Behind a robot's tinted face window only 24 separate dots should glow, and this part must hide the LED board round them and hold a small depth sensor. Its datum is the middle of the board's front face (x sideways, z up, w forward, mm). The board is 150 x 128, with M3 holes at x ±68, z ±57. The LEDs form three rings about (±39, 30) and (0, −37), each with points at (±20, ±5) and (±7, ±15). The sensor, 8 g, sits at z −65.3, w 49.7, looks 35° down, and is held by two 2.9 mm tapping screws 40 apart. The window's inner face is 66 ahead, and the opening seen from outside is 150 wide and reaches from about z −77 to 103 in the middle. Thirty a year, indoors.

The part combines a screen with 24 holes, a shallow box and a slanted sensor seat. Printed in PA12 powder and dyed black, all three are one piece with no tool to pay for.

The back is 2 mm thick and stands 3.4 mm off the board on four round feet, which leaves room for the LEDs. Each LED has its own 5 mm hole, so the dots stay separate. The feet carry 3.4 mm holes, so the board's own screws hold the part.

Walls of 1.6 mm reach forward to w 42.4 and stop light spreading sideways. The box is 170 mm wide, 10 mm more than the opening on each side, so its side edges do not show from straight ahead. Its top and bottom edges do, as the opening reaches about 4 mm above the box and 6 mm below it. The board, only 128 mm high, stays covered.

The sensor's seat grows from the bottom wall. Its top is at z −57, just below the mouth's lowest holes, and its face is cut at 35°, with 2.3 mm pilot holes.

CAD program (OpenSCAD, mm):

```openscad
// Baffle, placed as in the robot: x sideways, y backward, z up. The brief's datum lies at (0, -78.6, 528) here, and its w runs along -y.

$fn = 96;
eps = 0.01;

FACE_Y = -147;
CHIN_R = 42;
CHIN_Z = 479;
CLEAR_3 = 3.4;  // clearance hole
BOARD_T = 1.6;
BOARD_LIFT = 8;
BRACKET_Y = -69;
FACE_Z = 528;
FACE_HOLES = [for (x = [-68, 68], y = [-57, 57]) [x, y]];
FACE_BOARD_Y = BRACKET_Y - BOARD_LIFT;
LED_RING = [[-20, 5], [-7, 15], [7, 15], [20, 5], [20, -5], [7, -15], [-7, -15], [-20, -5]];
FACE_FEATURES = [[-39, 30], [39, 30], [0, -37]];
LEDS = [for (f = FACE_FEATURES, p = LED_RING) f + p];
BAFFLE_Y = -82;
BAFFLE_T = 2;
BAFFLE_FRONT = -121;
BAFFLE = [[85, 457, 10], [85, 627, 10]];  // right-hand corners: x, z, radius
GUARD_TILT = 35;
GUARD_SEAT = 28.5;
GUARD_PITCH = 40;
GUARD_PAD_TOP = 471;

// The baffle's face, drawn in by inset.
module outline(inset = 0) {
    r = BAFFLE[0][2];
    offset(r = r - inset)
        translate([-BAFFLE[0][0] + r, BAFFLE[0][1] + r])
            square([2 * (BAFFLE[0][0] - r), BAFFLE[1][1] - BAFFLE[0][1] - 2 * r]);
}

// An upright sketch plane at y, with x and z as its axes; it faces the front.
module across(y) {
    translate([0, y, 0]) rotate([90, 0, 0]) children();
}

module spots(points) {
    for (p = points) translate([p[0], p[1], 0]) children();
}

module guard_place() {
    translate([0, FACE_Y + CHIN_R, CHIN_Z])
        rotate([90 + GUARD_TILT, 0, 0])
            translate([0, 0, GUARD_SEAT])
                children();
}

// for the depth sensor, below the mouth's dots
module pad() {
    half = GUARD_PITCH / 2 + 4;
    difference() {
        translate([-half, FACE_Y, BAFFLE[0][1]])
            cube([2 * half, BAFFLE_FRONT + 6 - FACE_Y, GUARD_PAD_TOP - BAFFLE[0][1]]);
        guard_place() {
            translate([-50, -50, 0]) cube(100);
            spots([[GUARD_PITCH / 2, 0], [-GUARD_PITCH / 2, 0]])
                translate([0, 0, -9]) cylinder(r = 1.15, h = 9 + eps);
        }
    }
}

module baffle() {
    difference() {
        union() {
            difference() {
                across(BAFFLE_Y)
                    linear_extrude(BAFFLE_Y - BAFFLE_FRONT) outline();
                across(BAFFLE_Y - BAFFLE_T)
                    linear_extrude(50) outline(1.6);
            }
            across(FACE_BOARD_Y - BOARD_T)
                translate([0, FACE_Z, 0]) spots(FACE_HOLES)
                    cylinder(r = 3.5, h = 4);
        }
        across(FACE_BOARD_Y - BOARD_T + eps)
            translate([0, FACE_Z, 0]) spots(FACE_HOLES)
                cylinder(d = CLEAR_3, h = 6);
        across(BAFFLE_Y + eps)
            translate([0, FACE_Z, 0]) spots(LEDS)
                cylinder(r = 2.5, h = 3);
    }
    pad();
}

baffle();
```
